Design the road spring for a car's front strut. Heights are from the lowest point of the spring.

- At full droop it is 275 mm long overall; full bump takes away 110 mm.
- It carries 5,500 N at rest, with at least 40 mm of travel left each way. Rate: 40 to 55 N/mm.
- The lower end lies on a rubber bed round a 74 mm core. The bed is 108 mm across and climbs 17 mm per turn, anticlockwise seen from above.
- The upper end lies on a flat rubber ring, 88 to 134 mm in diameter. Both rubbers are moulded to suit the wire and have a stop for its end.
- A boot 82 mm across stands inside, from 30 mm up.
- Keep within 140 mm outside.
- Salt, stones, -30 to 80 °C; 20,000 a year.

The narrow lower bed and the boot pull in opposite directions, so the diameter changes along the spring. A pigtail of 88 mm mean diameter follows the ramp for 200°, then one turn widens to 114 mm. The top 225° lie flat.

With 14 mm wire and 5.4 active turns the rate is 49 N/mm. A free length of 337 mm gives about 3,050 N at droop, 5,500 N some 50 mm into the stroke, and 8,400 N at full bump.

The plain shear stress there is 890 MPa. Wire of 13 mm would need only 4 turns for the same rate, but would see 1,110 MPa. Even 14 mm needs silicon-chromium steel of 1,900 MPa, peened and preset.

Body coils are 30 mm apart at droop and about 10 mm at full bump. The wire's ends lie closer to their neighbours: the upper one is 2.5 mm away at droop and touches in bump.

It is cold wound on a CNC machine and powder coated.

CAD program (CadQuery, mm):

```python
"""Coil spring. Right-handed, with round open ends; drawn as fitted.
z = 0 is the middle of the wire at its lower end, 7 above the spring's lowest point."""

import cadquery as cq

seat_pitch = 17
wire_d = 14
coil_r = 57
end_r = 44
coil_pitch = 44
lift_pitch = 20
coils = [(200, end_r, seat_pitch), (180, (end_r + coil_r) / 2, lift_pitch), (180, coil_r, coil_pitch), (1660, coil_r, coil_pitch),
         (135, coil_r, coil_pitch), (225, coil_r, 0)]

last_r = coils[0][1]
wire = cq.Location((last_r, 0, 0))
swept = cq.Workplane("XY")
for angle, r, pitch in coils:
    bend, rise = (last_r + r) / 2, pitch * angle / 360
    centre = wire * cq.Location((-bend, 0, 0))
    section = cq.Workplane("XZ").moveTo(bend, 0).circle(wire_d / 2)
    if pitch:
        run = section.sweep(cq.Wire.makeHelix(pitch, rise, bend), isFrenet=True, transition="transformed")
    else:
        run = section.revolve(angle, (0, 0, 0), (0, 1, 0))
    swept = swept.union(run.val().moved(centre), clean=False, tol=1e-3)
    wire = centre * cq.Location((0, 0, rise), (0, 0, 1), angle) * cq.Location((bend, 0, 0))
    last_r = r

result = cq.Workplane(obj=swept.val().fix())
```
